A wall charger carries its breaker, contactor, terminals and controller on two equal rails. The lower one also serves as earth bar.

- Devices clip on by feet for the IEC 60715 hat rail, 35 × 7.5 mm.
- Datum: middle of the rail. The two rows of devices reach at most from −85 to +96 mm.
- Fixing: 4.2 mm screws at ±92 mm, on the centre line, into plastic pillars. Their 8 mm heads must stay below the devices.
- Room inside the box: 218 mm.
- Weight on a rail: up to 1 kg.
- Earth faults pass along the rail between two terminals wired in 6 mm² copper, until the breaker upstream opens.
- Shut box outdoors, some condensation.
- Needed: 40,000 a year.

The standard fixes the section. What remains is length, slots and metal. Galvanised DX51D, 1 mm thick, is slotted in the coil, roll formed and cut off.

At 200 mm the rail carries either row and leaves about 9 mm at each wall. Slots of 15 × 5.3 mm repeat every 25 mm, so eight fit and each cut falls midway between two of them. The outermost slots run from 80 to 95 mm and take the screws at 92 mm with some play lengthwise. The heads lie in the trough, under the feet.

As an earth bar the rail keeps about 40 mm² of steel beside a slot. For a short fault this counts as 40 × 50 = 2,000 A√s, against 6 × 200 = 1,200 for the copper wired to it. The wire remains the weaker link.

The part in OpenSCAD (millimetres):

```openscad
// Rail.

$fn = 96;

rail_l = 200;  // IEC 60715 hat rail
rail_w = 35;
rail_trough = 27;
rail_h = 7.5;
rail_t = 1;
rail_r = 0.8;
rail_slot = [15, 5.3];
rail_pitch = 25;
eps = 0.01;

web = (rail_trough - rail_t) / 2;
lip = rail_w / 2;
low = rail_t / 2;
high = rail_h - rail_t / 2;
bend = rail_r + rail_t / 2;  // bend radius at mid-thickness

function arc(c, r, from, to, n = $fn / 4) =
    [for (i = [0 : n]) let (a = from + (to - from) * i / n) c + r * [cos(a), sin(a)]];

function reverse(pts) = [for (i = [len(pts) - 1 : -1 : 0]) pts[i]];

function flip(pts) = [for (p = pts) [-p.x, p.y]];

// Right half of one face of the sheet, d outside its middle, from trough to lip
function face(d) = concat(
    arc([web - bend, low + bend], bend + d, 270, 360),
    arc([web + bend, high - bend], bend - d, 180, 90),
    [[lip, high - d]]
);

module profile() {
    outer = face(rail_t / 2);
    inner = face(-rail_t / 2);
    polygon(concat(outer, reverse(inner), flip(inner), reverse(flip(outer))));
}

module slot(size) {
    hull()
        for (side = [-1, 1])
            translate([side * (size.x - size.y) / 2, 0])
                circle(d = size.y);
}

module rail() {
    count = floor(rail_l / rail_pitch);
    difference() {
        rotate([90, 0, 90])
            linear_extrude(rail_l, center = true)
                profile();
        for (i = [0 : count - 1])
            translate([(i - (count - 1) / 2) * rail_pitch, 0, -eps])
                linear_extrude(rail_t + 2 * eps)
                    slot(rail_slot);
    }
}

rail();
```
